An electric guitar's body has open cavities in its face, and this part closes them and carries the electrics. Datum: end of the scale on the centre line; x to the treble side, y to the nut, in mm.
1. Cover cavities that span x −128 to 140 and y −118 to 157.
2. Clear a neck 58 wide at y 170.5 that narrows to 44.5 at y 648.
3. Pickups 71 × 18.5 at (0, 40) and (−0.3, 128.3), the second turned −7.3°, each hung on 2.5 mm screws 39.8 either side.
4. Toggle, 12 mm bush, at (−61.2, 145.2). Jack, 9.5 mm, at (120.5, −85). Pots, 8 mm, at (97.8, −11.3) and (110.3, −52.2).
5. Two slide switches, 35 × 27.4 together, at (79, 65.3), turned 17.5°. They hang from a plate that lies on this part, held by two 2.5 mm screws 20.3 either side of that point, square to the switches' length.
6. Pass 5 mm bridge posts at (±37.4, −3 ± 2.1) and a vibrato lever 68.5 wide, y −106 to −44.5. The vibrato's plate lies on this part; pass its six 3.5 mm wood screws at (±17.3, −36), (±43, −83) and (±40.7, −108.5).
7. A plug is pushed into the jack with 50 N.
8. It should look like wood. 300 a year.

One sheet has to be lid, control panel and visible face. I choose phenolic laminate with a walnut face, 2.5 mm thick: it looks like wood, and the standard bushes of jack, toggle and pots reach through it. It is routed flat in one set-up, so every window has corners that a cutter can make.

The neck gets 0.3 mm of clearance and the pickups 0.5 mm a side, enough to move up and down. The bridge posts pass through 7 mm holes. Nine countersunk screws hold the rim to the solid wood round the cavities. One of them is 31 mm from the jack, where the plug pushes. The countersinks are 1.2 mm deep and leave 1.3 mm under the heads.

An f-shaped hole opens the bass-side cavity to view. A 1 mm bevel runs round the outline and the f-hole. The windows stay square-edged, because other parts cover or fill them.

The model, in FreeCAD:

```python
"""Pickguard."""

import math

import FreeCAD as App
import Part
from FreeCAD import Vector

SCALE = 648
GUARD_SINK = (3.6, 6)
VIBRATO_SINK = (4.4, 7)
SMALL_HOLE = 2.9
GUARD_T, GUARD_BEVEL = 2.5, 1
GUARD_OUTLINE = [(-24, 208.5, 0), (-45, 193.5, 50), (-89.5, 180.5, 32), (-150, -90.5, 30), (0.5, -149, 25), (169, -115.5, 28),
                 (89, 136, 40), (51, 155, 90), (24, 186, 0)]
GUARD_SCREWS = [(-83, 161), (-37, 186), (33.5, 160.5), (81.5, 124), (116, 19), (148, -100), (-2, -135), (-133, -78.5), (-112, 39)]
F_OUTER = [(-74.5, 90), (-70.5, 83), (-64, 79.5), (-58, 82), (-55.7, 89), (-60, 96.7), (-69, 100.3), (-82.5, 94), (-90.5, 81),
           (-94.8, 62), (-96.3, 45), (-99.3, 24.5), (-103.3, 10)]
F_WAIST = [(-100.7, 5.3), (-94, 4.3), (-85.5, -1), (-78.8, -10.5), (-76.6, -26), (-77.8, -40.5), (-83.2, -53.5), (-93, -65)]
F_FOOT = [(-96.7, -58.5), (-105, -55.3), (-112, -58.7), (-114.6, -66), (-111.5, -73.5), (-103, -77), (-92.3, -74.3), (-81.6, -62.7),
          (-73.6, -46), (-71.4, -26), (-73.6, -5), (-79.5, 13.5), (-86.8, 34), (-89, 53.5), (-87.5, 68.5), (-82.5, 82)]
NUT_W, END_W, BOARD_END, END_R = 44.5, 58, 170.5, 4.5


def placed(x, y, angle=0):
    return App.Placement(Vector(x, y, 0), App.Rotation(Vector(0, 0, 1), angle))


BRIDGE = placed(0, -3, 3.2)  # set back and slanted, so that each string intonates near the middle of its saddle's travel
POST_SPAN = 75
VIBRATO = (0, -103)
LEVER_W = 68.5
LEVER_L = 58.5
PLATE_SCREWS = [(s * x, y) for s in (-1, 1) for x, y in ((17.3, 67), (43, 20), (40.7, -5.5))]
PICKUP_L = 71
PICKUP_W = 18.5
SURROUND_T = 1.5
PICKUPS = [placed(-0.3, 128.3, -7.3), placed(0, 40)]
EAR_X = 39.8
SWITCH_PLATE = placed(79, 65.3, 17.5)
HEX_SCREW = 20.3
TOGGLE, JACK = (-61.2, 145.2), (120.5, -85)
POT_SPAN = 42.8


def point(place, x, y):
    """The point (x, y) of that place, in the guard's frame."""
    p = place.multVec(Vector(x, y, 0))
    return p.x, p.y


POTS = [point(placed(97.8, -11.3, 17), 0, -k * POT_SPAN) for k in (0, 1)]
BRIDGE_POSTS = [point(BRIDGE, s * POST_SPAN / 2, 0) for s in (-1, 1)]
EARS = [point(p, x, 0) for p in PICKUPS for x in (-EAR_X, EAR_X)]


def rounded(corners):
    """Plate with a closed outline through corners (x, y, radius)."""
    points = [Vector(x, y, 0) for x, y, _ in corners]
    arcs = []
    for i, (_, _, r) in enumerate(corners):
        p = points[i]
        u = (points[i - 1] - p).normalize()
        v = (points[(i + 1) % len(points)] - p).normalize()
        half = u.getAngle(v) / 2
        reach = r / math.tan(half)
        middle = p + (u + v).normalize() * (r / math.sin(half) - r)
        arcs.append((r, p + u * reach, middle, p + v * reach))

    edges = []
    last = arcs[-1][3]
    for r, start, middle, end in arcs:
        edges.append(Part.LineSegment(last, start).toShape())
        if r:
            edges.append(Part.Arc(start, middle, end).toShape())
        last = end
    return Part.Face(Part.Wire(edges)).extrude(Vector(0, 0, GUARD_T))


def mirrored(half):
    return half + [(-x, y, r) for x, y, r in reversed(half) if x]


def neck_plan(play=0):
    half = [(END_W / 2 + play, BOARD_END - play, END_R + play), (NUT_W / 2 + play, SCALE, 0)]
    return rounded(mirrored(half))


def vibrato_window():
    return rounded(mirrored([(LEVER_W / 2 + 1.75, -5, 5), (LEVER_W / 2 + 1.75, LEVER_L + 2, 16)]))


def f_hole():
    def spline(points, **tangents):
        curve = Part.BSplineCurve()
        curve.interpolate([Vector(x, y, 0) for x, y in points], **tangents)
        return curve

    outer, waist = spline(F_OUTER), spline(F_WAIST)
    link = spline(
        [F_OUTER[-1], F_WAIST[0]],
        InitialTangent=outer.toShape().tangentAt(outer.LastParameter),
        FinalTangent=waist.toShape().tangentAt(waist.FirstParameter),
    )
    foot = spline([F_WAIST[-1], *F_FOOT, F_OUTER[0]])
    # the smoothly connected splines become one edge
    outer.join(link)
    outer.join(waist)
    face = Part.Face(Part.Wire([outer.toShape(), foot.toShape()]))
    return face.extrude(Vector(0, 0, GUARD_T))


def rounded_window(place, length, width, r):
    window = rounded(mirrored([(length / 2, -width / 2, r), (length / 2, width / 2, r)]))
    window.Placement = place
    return window


def holes(points, diameter):
    return [Part.makeCylinder(diameter / 2, GUARD_T, Vector(x, y, 0)) for x, y in points]


GUARD_HOLES = [*EARS, *(point(SWITCH_PLATE, 0, y) for y in (-HEX_SCREW, HEX_SCREW))]

guard = rounded(GUARD_OUTLINE).cut(f_hole())
top = max(guard.Faces, key=lambda f: f.CenterOfMass.z)
guard = guard.makeChamfer(GUARD_BEVEL, top.Edges)

guard = guard.cut(neck_plan(0.3))
guard = guard.cut(vibrato_window().translated(Vector(*VIBRATO, 0)))
for pickup in PICKUPS:
    guard = guard.cut(rounded_window(pickup, PICKUP_L + 1, PICKUP_W + 1, 2 * SURROUND_T + 0.5))
guard = guard.cut(rounded_window(SWITCH_PLATE, 38, 30, 2))

bore, sink = GUARD_SINK
drills = [
    *holes([TOGGLE], 12.2),
    *holes([JACK], 9.7),
    *holes(POTS, 8.2),
    *holes(BRIDGE_POSTS, 7),
    *holes(GUARD_HOLES, SMALL_HOLE),
    *holes(GUARD_SCREWS, bore),
    *(Part.makeCone(sink / 2, 0, sink / 2, Vector(x, y, GUARD_T), Vector(0, 0, -1)) for x, y in GUARD_SCREWS),
    *holes([(VIBRATO[0] + x, VIBRATO[1] + y) for x, y in PLATE_SCREWS], VIBRATO_SINK[0]),
]
for drill in drills:
    guard = guard.cut(drill)

result = guard
Part.show(result)
```
